At the tail of a small quadcopter one part has to hold the power plug and the control antenna, cover a capacitor and carry the rear of the body. Datum: middle of the motor pattern on the frame's underside. The frame's top is z 3; y aft.

- Plug: 10.2 x 5.2 at (0, 35.6), mouth down through a frame window of 11.2 x 5.4, body top at z 5.5. Both corners at its -x end are bevelled by 1.4. Its terminals stand on top at x ±2.5, 2.8 across, up to z 8.5. A groove 0.6 deep and 1.1 high runs round it at z 3.5. Plugging takes 40 N up, unplugging 40 N down.
- Antenna: a soft 1.2 mm rod along x at y 40.5, z 4, with a middle 2.8 long and 2.4 thick; its lead goes up, then forward. Frame prongs lie under it at x ±3.1 to 7.3.
- Capacitor: 6.3 across, y 21.5 to 32.5, lying on the frame with a battery lead on each side. A cable tie round all three at y 26.5 rises to z 10.1, and its head reaches x 7.9.
- Body: 60 degree cones, 3.1 across, land at (±10.75, 21, z 9), with 2 mm screws from below. Behind them the body's wall slopes inward: at y 24.7, z 9.3 its inside is at x ±9.24. Its lower edge passes there and climbs to z 13 at y 26. The frame has 3.4 mm counterbores there, 1.5 deep.
- Two more 2 mm screws come up at (±7.6, 33.2), to z 8.

12,000 a year.

The 40 N at the plug shapes this part. Two ledges, 1 mm high, reach into the plug's groove and bear on about 3 mm². The pull gives 40 / 3 = 13 MPa, which PA6 carries. For the push, a fin 1.2 wide stands over the plug between its terminals. The plug slides in from the front, and the frame's window then locks it.

The antenna snaps up into keyholes in two cheeks. Their seats are 1.0 mm for the 1.2 mm sleeve, and the frame's prongs close them from below. A wall parts plug and antenna, and two ribs guide the antenna's lead forward over the roof.

A hood with 1 mm walls, 18.5 wide and up to z 12.2, covers the capacitor but for 1 mm at its front. At y 24.7, z 9.3 its flanks reach x ±9.0, which leaves a gap of 0.2 mm to the body's wall; a hood 19 wide would reach ±9.25 and touch it. Inside, the cable tie's head keeps about 0.3 mm from the flank. Two columns in its rear corners take the screws in 1.6 mm pilots. The front posts have spigots below and countersinks on top, so the body's own screws clamp them. All of it is one PA6 moulding.

CAD program (build123d, mm):

```python
"""Tail bracket."""

import math
from build123d import *

MOTOR_Y = 37.5
STACK_Y = -3  # the front posts stand POST_Y aft of this
POST_X, POST_Y, POST_D = 10.75, 24, 4
SPLIT_Z = 9  # here the body lands on the front posts
DRAFT = 1
SHUT_OFF = 3  # the draft of walls with an opening, in which the halves of the mould shut on each other
LEAD_IN = 0.3
GRIP = 0.2  # a clip's seat is this much smaller than the antenna's soft sleeve
M2_CLEAR = 2.2
M2_PILOT = 1.6
SPIGOT_SEAT, SPIGOT_L, SPIGOT_PLAY = 3.4, 1.4, 0.1  # the front posts stand in counterbores of the frame
CONE_SEAT = 3.2
CONE_ANGLE = 60
FRAME_T = 3
TAIL_WALL = 1
HOOD_Y, HOOD_W, HOOD_TOP, HOOD_R, HOOD_BEVEL = (22.6, 34.4), 18.5, 12.2, 4, 1  # its flanks stay 0.2 clear of the body's wall
BROW, BROW_T = [(10, 2), (10, 6.4), (5.2, 11.5)], 0.6  # x, z: a step on the hood's back
COLUMN_AT, COLUMN_TOP, COLUMN_PILOT_DEPTH = (7.6, 33.2), 7.4, 5.6  # two screw columns at its corners
TAIL_ARCH = (0, 10.6, 10.4)
CHEEK = [(33.7, FRAME_T), (43.1, FRAME_T), (42.9, 8), (40.5, 8.3), (36, 10.8), (33.7, 10.8)]
CHEEK_X = (5.3, 7.2)
TAIL_END, TAIL_END_TOP, TAIL_BOW = 42, 7.9, 0.5
RIB = [(25, 11.2), (38.5, 11.2), (38.8, 7), (42.7, 7), (42.3, 8.6), (41.2, 13), (40.2, 13.8), (27, 13.8)]
RIB_X = (1.1, 2.7)
SPINE, SPINE_W = [(33.7, 11.2), (38.2, 11.2), (38.3, FRAME_T), (39, FRAME_T), (39.1, 7), (39, 11.7), (38.5, HOOD_TOP), (33.7, HOOD_TOP)], 4  # the ribs' floor, and a wall between plug and dipole
STOP_FROM, STOP_W = 35, 1.2  # a fin between the plug's terminals takes its push
LEDGE_FROM, LEDGE_TO, LEDGE_H, LEDGE_END_X, PLUG_PLAY = 35.3, 39, 1, 3.3, 0.1  # ledges in its grip groove take its pull
DIPOLE_AT = (40.5, 4)
DIPOLE_D = 1.2
DIPOLE_THROAT = 0.7
PLUG_Y = 35.6
PLUG_SIZE = (10.2, 5.2)
PLUG_Z = (5.5, 0.5, -5, -11)
GROOVE = (0.6, 1.1)
ON_FLOOR = (Align.CENTER, Align.CENTER, Align.MIN)
POSTS = [(side * POST_X, STACK_Y + end * POST_Y) for end in (-1, 1) for side in (1, -1)]
COLUMNS = [(side * COLUMN_AT[0], COLUMN_AT[1]) for side in (1, -1)]


def both_sides(half):
    """A symmetric outline from its left half."""
    return [*half, *((-x, y) for x, y in reversed(half) if x)]


def outline(points, plane=Plane.XY, radius=0):
    """A polygon on a plane, facing along the plane's normal."""
    turn = sum(a[0] * b[1] - b[0] * a[1] for a, b in zip(points, [*points[1:], points[0]]))
    with BuildSketch(plane) as sketch:
        Polygon(*(points if turn > 0 else points[::-1]), align=None)
        if radius:
            fillet(sketch.vertices(), radius)
    return sketch.sketch


def level(z):
    return Plane.XY.offset(z)


def turned(profile):
    """A body of revolution about z from (radius, z) corners."""
    with BuildPart() as body:
        revolve(outline(profile, Plane.XZ), Axis.Z)
    return body.part


def spacer_posts(places, taper):
    """The posts between the frame and the body, each on its spigot, still without their holes; taper > 0 narrows them upward."""
    shrink = abs(math.tan(math.radians(taper))) * (SPLIT_Z - FRAME_T)
    foot, head = (POST_D / 2 + shrink, POST_D / 2) if taper > 0 else (POST_D / 2 - shrink, POST_D / 2)
    with BuildPart() as posts, Locations(*((x, y, FRAME_T) for x, y in places)):
        Cone(foot, head, SPLIT_Z - FRAME_T, align=ON_FLOOR)
        spigot = (SPIGOT_SEAT - SPIGOT_PLAY) / 2
        add(turned([(0, 0), (spigot, 0), (spigot - 0.02, LEAD_IN - SPIGOT_L), (spigot - LEAD_IN / 2, -SPIGOT_L), (0, -SPIGOT_L)]))
    return posts.part


def arch(middle, width, top, plane):
    """An opening in a wall that stands on the frame."""
    return outline([(middle + u, z) for u, z in both_sides([(width / 2, FRAME_T - 1), (width / 2 - 0.2, top - 1), (width / 2 - 1.2, top)])], plane)


def tail_hood(inset=0, longer=0):
    back = HOOD_Y[1] + longer
    with BuildPart() as hood:
        with BuildSketch(Plane.XZ.offset(-HOOD_Y[0] + inset)) as section, Locations((0, FRAME_T)):
            Trapezoid(HOOD_W - 2 * inset, HOOD_TOP - FRAME_T - inset, 90 - DRAFT, align=(Align.CENTER, Align.MIN))
            fillet(section.vertices().group_by(Axis.Y)[-1], HOOD_R - inset)
        extrude(amount=HOOD_Y[0] - back)
        plan = [(HOOD_W / 2 + 1, HOOD_Y[0] - 2 * inset), (HOOD_W / 2 + 1, back - HOOD_BEVEL - 1 - 1.4 * inset), (HOOD_W / 2 - HOOD_BEVEL - 0.4 * inset, back - inset)]
        extrude(outline(both_sides(plan), level(FRAME_T)), HOOD_TOP, taper=SHUT_OFF, mode=Mode.INTERSECT)
    return hood.part


def tail_brow():
    with BuildPart() as brow:
        add(tail_hood(longer=BROW_T))
        extrude(outline(both_sides(BROW), Plane.XZ.offset(-COLUMN_AT[1])), -HOOD_R, mode=Mode.INTERSECT)
    return brow.part


def tail_columns():
    """Inside the hood, where they run up to its roof."""
    with BuildPart() as columns:
        with BuildSketch(level(FRAME_T)), Locations(*COLUMNS):
            Circle(POST_D / 2 - 0.1)
        extrude(amount=HOOD_TOP - FRAME_T, taper=-DRAFT / 2)
        add(tail_hood(TAIL_WALL / 2), mode=Mode.INTERSECT)
    return columns.part


def tail_plates(profile, across):
    """A pair of upright plates with that side profile, thinning upward."""
    low = min(z for _, z in profile)
    with BuildPart() as plates:
        extrude(outline(profile, Plane.YZ), HOOD_W, both=True)
        with BuildSketch(level(low)), Locations(*((side * sum(across) / 2, MOTOR_Y) for side in (1, -1))):
            Rectangle(across[1] - across[0], MOTOR_Y)
        extrude(amount=max(z for _, z in profile) - low, taper=DRAFT, mode=Mode.INTERSECT)
    return plates.part


def tail_blade(profile, width):
    """An upright plate in the middle with that side profile, thinning downward."""
    low = min(z for _, z in profile)
    with BuildPart() as blade:
        extrude(outline([(side * (width / 2 + (z - low) * math.tan(math.radians(DRAFT))), z) for side, z in ((1, low), (1, HOOD_TOP), (-1, HOOD_TOP), (-1, low))], Plane.XZ), -2 * MOTOR_Y)
        extrude(outline(profile, Plane.YZ), width, both=True, mode=Mode.INTERSECT)
    return blade.part


def tail_end():
    with BuildPart() as end:
        with BuildSketch(level(FRAME_T)):
            with BuildLine():
                half, back = CHEEK_X[1] - 0.3, CHEEK[1][0]
                Polyline((-half, back), (-half, TAIL_END), (half, TAIL_END), (half, back))
                ThreePointArc((half, back), (0, back + TAIL_BOW), (-half, back))
            make_face()
        extrude(amount=TAIL_END_TOP - FRAME_T, taper=DRAFT)
    return end.part


def plug_seat():
    """The XT30 slides in from the front, between two ledges and under a stop; the frame's window then shuts it in."""
    flank, back = (side / 2 - GROOVE[0] + PLUG_PLAY for side in PLUG_SIZE)
    low, high, wall = PLUG_Z[0] + PLUG_PLAY / 2, SPINE[0][1] + LEAD_IN, SPINE[2][0] + LEAD_IN
    with BuildPart() as seat:
        with BuildSketch(level(FRAME_T)):
            add(outline([(flank, LEDGE_FROM + LEAD_IN), (flank + LEAD_IN, LEDGE_FROM), (CHEEK_X[0] + LEAD_IN, LEDGE_FROM), (CHEEK_X[0] + LEAD_IN, LEDGE_TO),
                         (LEDGE_END_X, LEDGE_TO), (LEDGE_END_X, PLUG_Y + back), (flank, PLUG_Y + back)]))
            mirror(about=Plane.YZ)
        extrude(amount=LEDGE_H, taper=DRAFT)
        add(tail_blade([(STOP_FROM - 0.1, high), (STOP_FROM, low + LEAD_IN), (STOP_FROM + LEAD_IN, low), (wall, low), (wall, high)], STOP_W))
    return seat.part


def dipole_keyhole():
    """The dipole snaps up into this in each cheek; a prong of the frame then closes it."""
    with BuildSketch(Plane.YZ) as keyhole, Locations(DIPOLE_AT):
        Circle((DIPOLE_D - GRIP) / 2)
        add(outline(both_sides([(DIPOLE_THROAT / 2, 0), (DIPOLE_THROAT / 2, -DIPOLE_D / 2), (DIPOLE_D / 2 + 0.1, FRAME_T - DIPOLE_AT[1])])))
    return keyhole.sketch


def tail_arch():
    with BuildPart() as way:
        extrude(arch(*TAIL_ARCH, Plane.XZ.offset(-HOOD_Y[1] - BROW_T)), 2 * TAIL_WALL)
    return way.part


with BuildPart() as tail:
    add(tail_hood())
    add(tail_brow())
    with Locations(*COLUMNS):
        add(turned([(0, FRAME_T), (POST_D / 2, FRAME_T), (POST_D / 2 - 0.06, COLUMN_TOP - 1), (POST_D / 2 - 1, COLUMN_TOP), (0, COLUMN_TOP)]))
    add(spacer_posts(POSTS[2:], DRAFT))
    for side in (1, -1):  # webs from the posts to the hood
        web = [(side * x, y) for x, y in ((POST_X - 1.6, POSTS[2][1]), (POST_X + 0.6, POSTS[2][1]), (HOOD_W / 2 - 0.1, HOOD_Y[0] + 2), (HOOD_W / 2 - 0.9, HOOD_Y[0] + 2))]
        extrude(outline(web, level(FRAME_T)), SPLIT_Z - FRAME_T - 0.5, taper=DRAFT)
    add(tail_plates(CHEEK, CHEEK_X))
    add(tail_plates(RIB, RIB_X))
    add(tail_end())
    add(tail_hood(TAIL_WALL), mode=Mode.SUBTRACT)
    add(tail_arch(), mode=Mode.SUBTRACT)
    add(tail_columns())
    add(tail_blade(SPINE, SPINE_W))
    add(plug_seat())
    extrude(dipole_keyhole(), HOOD_W, both=True, mode=Mode.SUBTRACT)
    with Locations(*((x, y, SPLIT_Z) for x, y in POSTS[2:])):
        CounterSinkHole(M2_CLEAR / 2, CONE_SEAT / 2, counter_sink_angle=CONE_ANGLE)
    with Locations(*((x, y, FRAME_T) for x, y in COLUMNS)):
        Cone(M2_PILOT / 2 + 0.03, M2_PILOT / 2 - 0.03, COLUMN_PILOT_DEPTH, align=ON_FLOOR, mode=Mode.SUBTRACT)
        Cone(M2_PILOT / 2 + LEAD_IN, M2_PILOT / 2, LEAD_IN, align=ON_FLOOR, mode=Mode.SUBTRACT)

result = tail.part
```
